Cables rise through the middle of a robot's turning column and twist as it turns. This piece stands on the column and holds them at the top. Datum: turning axis on the column's top face; x forward, mm.

- The cables twist ±155° and need at least 350 of free length. They are tied 287 below the face.
- They come up through a fixed tube of bore 37 that ends 1 below the face.
- The tube stands in a hole of 44 in the column's top, above a shaft seal with a seat of 55. The milled face ends at x = 21; ahead of it the casting lies about 2 lower.
- At the top a split rubber bush grips two bundles. It fits a 37 hole and is 12 long.
- Two M5 threads lie on a 63 circle, left and right of the axis.
- An upright wall of the column begins at x = 27. From 12 above the face upward, a motor's pad stands out from it to x = 23; its lower corner is rounded by 10.
- The place is open to workshop dust. Cable tugs are slight.
- Yearly need: 400.

The height follows from the twist. A riser of 99 mm, less the 12 mm bush, adds 87 to the 287 below, so the cables have 374 mm.

It is turned from 6061 bar. The bore of 37 continues the tube below and takes the bush, and both mouths are chamfered so the cables don't rub on an edge. The wall is 2.5 mm, ample for slight tugs.

The foot is a flange 72 across and 5 thick. An M5 head on the 63 circle then stands about 6 mm clear of the tube, with room for a key. That flange would run into the column's wall at x = 27, so its front is milled flat at 24. This leaves 3 mm and still misses the tube. The motor's pad higher up reaches 1 mm over the foot, so the riser is lowered 2 mm behind its place and pushed forward when it stands on the face, while the gasket is wet.

The foot also keeps the dust out. The column's hole reaches to x = 22, so a flat at 21.5, just clear of the tube, would leave a slit 0.5 mm wide and about 9 long in front of it, above the shaft seal and the mouth of the cable tube. At 24 the foot covers the hole's edge by 2 mm. It is bedded on silicone liquid gasket, which also fills the step of about 2 mm under its front edge; an anaerobic gasket wouldn't set in so wide a gap.

The part in build123d (millimetres):

```python
"""Cable riser."""

import math
from collections import namedtuple
from build123d import *

WAYS = {"+X": (1, 0, 0), "-X": (-1, 0, 0), "+Y": (0, 1, 0), "-Y": (0, -1, 0), "+Z": (0, 0, 1), "-Z": (0, 0, -1)}
Holes = namedtuple("Holes", "places d depth")  # each place lies in a mouth, its z pointing out of the metal


def frame(origin, z="+Z", x=None):
    """A place whose z and x axes point the ways given."""
    x = x or ("+Y" if z in ("+X", "-X") else "+X")
    return Location(Plane(origin, x_dir=WAYS.get(x, x), z_dir=WAYS.get(z, z)))


def lift(at, z):
    return at * Pos(0, 0, z)


def polar(r, angle):
    return r * math.cos(math.radians(angle)), r * math.sin(math.radians(angle))


def spots(at, points):
    return [at * Pos(u, v) for u, v in points]


def circle_of(at, pcd, angles):
    return spots(at, [polar(pcd / 2, a) for a in angles])


def flared(d, low, high, c=1):
    """Profile of a bore with both mouths chamfered."""
    return [(d / 2 + c, low), (d / 2, low + c), (d / 2, high - c), (d / 2 + c, high)]


def raised(holes, z):
    return [lift(p, z) for p in holes.places]


CLEAR = {3: 3.4, 4: 4.5, 5: 5.5, 6: 6.6, 8: 9, 10: 11}
A1_TUBE_D = 42
A1_TUBE_BORE = 37
A1_TUBE_FLANGE = (72, 5)
COLUMN_BRACKET = frame((-10, 50, 341))
RISER = frame((0, 0, COLUMN_BRACKET.position.Z))
RISER_H = 99
RISER_PCD = 63  # outside the seat of the A1 shaft seal
RISER_THREADS = Holes(circle_of(RISER, RISER_PCD, (90, 270)), 5, 9)
RISER_BOLTS = Holes([RISER.inverse() * p for p in raised(RISER_THREADS, A1_TUBE_FLANGE[1])], CLEAR[5], A1_TUBE_FLANGE[1])
RISER_OUTSIDE = [(A1_TUBE_FLANGE[0] / 2, 0), (A1_TUBE_FLANGE[0] / 2, A1_TUBE_FLANGE[1]), (A1_TUBE_D / 2, A1_TUBE_FLANGE[1]), (A1_TUBE_D / 2, RISER_H)]
# The flat lies 2 outside the column's hole of 44, so that the foot covers it; the foot is bedded on silicone liquid gasket
RISER_INSIDE, RISER_FLAT = flared(A1_TUBE_BORE, 0, RISER_H), A1_TUBE_D / 2 + 3


def sketch(points, at=Pos()):
    """An outline with its corners rounded, on the plane of a place."""
    if sum(a[0] * b[1] - b[0] * a[1] for a, b in zip(points, points[1:] + points[:1])) < 0:
        points = points[::-1]
    with BuildSketch(Plane(at)) as drawn:
        Polygon(*[p[:2] for p in points], align=None)
        for u, v, r in (p for p in points if len(p) > 2 and p[2]):
            fillet(drawn.vertices().sort_by_distance((u, v, 0))[0], r)
    return drawn.sketch


def turn(profile, at=Pos(), mode=Mode.ADD):
    """Revolves a profile of (radius, z) about the z axis of a place."""
    revolve(sketch(profile, at * Rot(90, 0, 0)), Axis(at), mode=mode)


def drill(*sets):
    for h in sets:
        with Locations(*h.places):
            Cylinder(h.d / 2, h.depth, align=(Align.CENTER, Align.CENTER, Align.MAX), mode=Mode.SUBTRACT)


with BuildPart() as riser:
    turn(RISER_OUTSIDE + RISER_INSIDE[::-1])
    split(bisect_by=Plane.YZ.offset(RISER_FLAT), keep=Keep.BOTTOM)
    drill(RISER_BOLTS)

result = riser.part
```
